Inside a hard PP screw cap, this soft piece has to keep a frozen sample tube tight against liquid and vapour at a 0.95 bar difference. Taking the skirt's lower edge as zero, the cap offers a closed well to cover, 4.55 mm across at its end 1.8 mm up and 4.9 mm across where it meets the roof at 4.75 mm, inside thread ridges 7.1 mm across that run up to the roof; when shut, the tube's rim stands at 4.3 mm, 6.55 to 7.0 mm across, and its bore narrows to 6.25 mm within 0.5 mm below. The piece turns with the cap as it closes, ice can rise to about the zero level, and service runs from −196 °C in nitrogen vapour to 121 °C in the autoclave, the latter for 20 minutes with the cap loose. 5 million are needed yearly.

Two contacts share the work: a bead in the bore for liquid and a flange on the rim for vapour. The material is a medical TPE of about 50 Shore A that bonds to PP, injected onto the cap as a second shot, so there is no ring to place or lose.

The bead is 6.5 mm across, squeezed 0.125 mm a side, about 15% of its thickness. A ramp on each side lets it enter the mouth and leave the mould. The flange is 0.6 mm thick with its face at 4.15 mm, so the rim sinks in 0.15 mm, or 25%. At 6.9 mm across it clears the cap's ridges by 0.1 mm, which lets a threaded core close round it.

The plug's wall is about 0.6 mm, the thinnest that fills well. It ends at 1.2 mm, clear of the ice, with a 1 mm radius to find the mouth. The gate sits in a dimple there.

The part in CadQuery (millimetres):

```python
"""Seal. Soft second shot, drawn unsqueezed, its origin the middle of the skirt's lower edge: plug, bore bead and rim flange."""

import cadquery as cq

ROOT_R = 0.12  # the cap's inside corner between well and roof, which the seal fills
CAP_H = 5.2
ROOF = 0.45
PLUG_D, PLUG_Z, PLUG_EDGE = 5.75, 1.2, 1.0  # it ends inside the skirt, and leaves room for ice
PLUG_TOP_D = 6.1
FLANGE_D, FLANGE_R = 6.9, 0.1  # inside the ridges' crests: the threaded core closes round it, and it can bulge
SEAL_T = 0.6  # the thinnest wall that TPE fills
BEAD_D, BEAD_LAND, BEAD_R = 6.5, 0.15, 0.25
BEAD_FOOT_D, BEAD_RAMP_H = 6.0, 0.4  # a ramp on each side, to enter the mouth and to leave the mould
DIMPLE_D, DIMPLE_FLOOR_D, DIMPLE_H = 0.9, 0.6, 0.12
UNDER_ROOF = CAP_H - ROOF
FLANGE_Z = UNDER_ROOF - SEAL_T
WELL_Z = PLUG_Z + SEAL_T

# The recess round the gate, and the outside of the cap's well, which the seal covers
dimple = [(0, PLUG_Z + DIMPLE_H), (DIMPLE_FLOOR_D / 2, PLUG_Z + DIMPLE_H), (DIMPLE_D / 2, PLUG_Z)]
well_root, well_edge = (PLUG_TOP_D / 2 - SEAL_T, UNDER_ROOF), (PLUG_D / 2 - SEAL_T, WELL_Z)

crest_z = FLANGE_Z - BEAD_RAMP_H - BEAD_LAND
nose, foot = (PLUG_D / 2, PLUG_Z), (BEAD_FOOT_D / 2, crest_z - BEAD_RAMP_H)
crest = [(BEAD_D / 2, crest_z), (BEAD_D / 2, crest_z + BEAD_LAND)]
flange = [(PLUG_TOP_D / 2, FLANGE_Z), (FLANGE_D / 2, FLANGE_Z)]

section = cq.Sketch().polygon(
    [*dimple, nose, foot, *crest, *flange, (FLANGE_D / 2, UNDER_ROOF), well_root, well_edge, (0, WELL_Z), dimple[0]]
)
corners = [(nose, PLUG_EDGE), (well_edge, PLUG_EDGE - SEAL_T), (well_root, ROOT_R)]
corners += [(at, BEAD_R) for at in (foot, *crest)]
corners += [(at, FLANGE_R) for at in flange]
for (r, z), radius in corners:
    section = section.vertices(cq.NearestToPointSelector((r, z, 0))).fillet(radius).reset()

result = cq.Workplane("XZ").placeSketch(section).revolve(360, (0, 0, 0), (0, 1, 0))
```
